The loader's arm grips a drill pipe, 254 across, between fixed and moving jaws at two stations. This is the moving one. Take its shaft's axis as origin, u to the rear and v up along the arm.

The shaft is 60 across and turns the jaw by 35 degrees. The pipe's centre is at u 80, v 228 when gripped. The fixed jaw holds the pipe from the front and top, in the same plane, and begins at v 120. Yours presses from the rear and below, 30 degrees under the u direction, through a wear pad: 90 x 90 x 25, with two M10 screws 50 apart. The arm's side plate is 1 away.

Each jaw gets up to 3.9 kN m from the shaft, and must not slip on it. Grit and water. 24 a year.

The jaw is a hook: from the shaft it runs under the pipe and turns up behind it. The pad's push has a lever of 238 about the shaft, so 3.9 kN m press with 16 kN.

It is flame-cut from S355, 50 thick. The hub has a radius of 55 round a bore of 60, which leaves 25 of wall. The outer bend is rounded at 60 radius. The pad's seat is a flat at 30 degrees, 152.5 from the pipe's centre, which is the pipe's radius, the pad and 0.5. Behind it stand 40 to 55 of steel. The upper edge near the hub stays at v 65, below the fixed jaw.

A hole of 20 is reamed across the hub for a spring pin, which carries the torque without play. Two M10 threads, 20 deep, hold the pad, so only the pad is replaced when its grip wears.

The model, in CadQuery:

```python
"""Moving jaw, drawn in (u, v) from the axis on which the arm swings; the jaw's shaft, the brief's origin, lies at (-80, 1120)."""

from math import acos, atan2, cos, hypot, radians, sin
import cadquery as cq

PITCH = {3: 0.5, 4: 0.7, 6: 1, 8: 1.25, 10: 1.5, 12: 1.75, 16: 2, 20: 2.5, 24: 3, 18: 1.5, 22: 1.5, 33: 2, 60: 2}  # M22 and M33 are ISO 9974 ports, which seal on a flat face
LEAD_IN = 1
PIPE_D = 254
DOWEL = 20
PIVOT_X = -1085
TUBE_Y = -800
REACH = hypot(PIVOT_X, TUBE_Y)
JAW_PIVOT = (-80, 1120)
JAW_SHAFT_D = 60
JAW_T = 50
JAW_HUB_R = 55
JAW_PAD = (90, 90, 25)
JAW_PAD_ANGLE = -30
JAW_PAD_HOLES = (-25, 25)
Z = cq.Vector(0, 0, 1)


def outline(*nodes):
    """A closed wire round nodes, counter-clockwise: (x, y) is a corner, (x, y, r) a round about that centre, hollow if r is negative."""
    nodes = [(cq.Vector(n[0], n[1]), n[2] if len(n) > 2 else 0) for n in nodes]
    legs = []
    for (a, ra), (b, rb) in zip(nodes, nodes[1:] + nodes[:1]):
        way = b - a
        angle = atan2(way.y, way.x) - acos((ra - rb) / way.Length)
        out = cq.Vector(cos(angle), sin(angle))
        legs.append((a + out * ra, b + out * rb))
    wire = cq.Workplane("XY").moveTo(legs[0][0].x, legs[0][0].y)
    for (_, end), (onward, _), (_, r) in zip(legs, legs[1:] + legs[:1], nodes[1:] + nodes[:1]):
        wire = wire.lineTo(end.x, end.y)
        if r:
            wire = wire.tangentArcPoint((onward.x, onward.y), relative=False)
    return wire.close()


def tapped(body, plane, points, d, depth):
    """A blind tapped hole in body at each of the points on plane."""
    return (
        body.copyWorkplane(cq.Workplane(plane))
        .pushPoints(points)
        .hole(d, depth)
        .pushPoints(points)
        .hole(d - PITCH[d], depth + 3 * PITCH[d])
    )


PAD_WAY = cq.Vector(cos(radians(JAW_PAD_ANGLE)), sin(radians(JAW_PAD_ANGLE)))
PAD_SEAT = cq.Plane(
    origin=cq.Vector(0, REACH, JAW_T / 2) + PAD_WAY * (PIPE_D / 2 + 0.5 + JAW_PAD[2]),
    xDir=Z.cross(PAD_WAY),
    normal=PAD_WAY * -1,
)


def corner(along, behind):
    return PAD_SEAT.toWorldCoords((along, 0, -behind)).toTuple()[:2]


jaw = outline(
    (*JAW_PIVOT, JAW_HUB_R), (90, 1160, 60), corner(-45, 55), corner(45, 40), corner(45, 0), corner(-75, 0), (20, 1185)
).extrude(JAW_T)

# shaft bore with a lead-in
jaw = (
    jaw.copyWorkplane(cq.Workplane("XY", origin=(0, 0, JAW_T)))
    .pushPoints([JAW_PIVOT])
    .cskHole(JAW_SHAFT_D, JAW_SHAFT_D + 2 * LEAD_IN, 90)
)

# dowel hole across the hub
jaw = jaw.cut(
    cq.Workplane("XZ", origin=(*JAW_PIVOT, JAW_T / 2)).circle(DOWEL / 2).extrude(JAW_HUB_R + 10, both=True)
)

jaw = tapped(jaw, PAD_SEAT, [(u, 0) for u in JAW_PAD_HOLES], 10, 20)

result = jaw
```
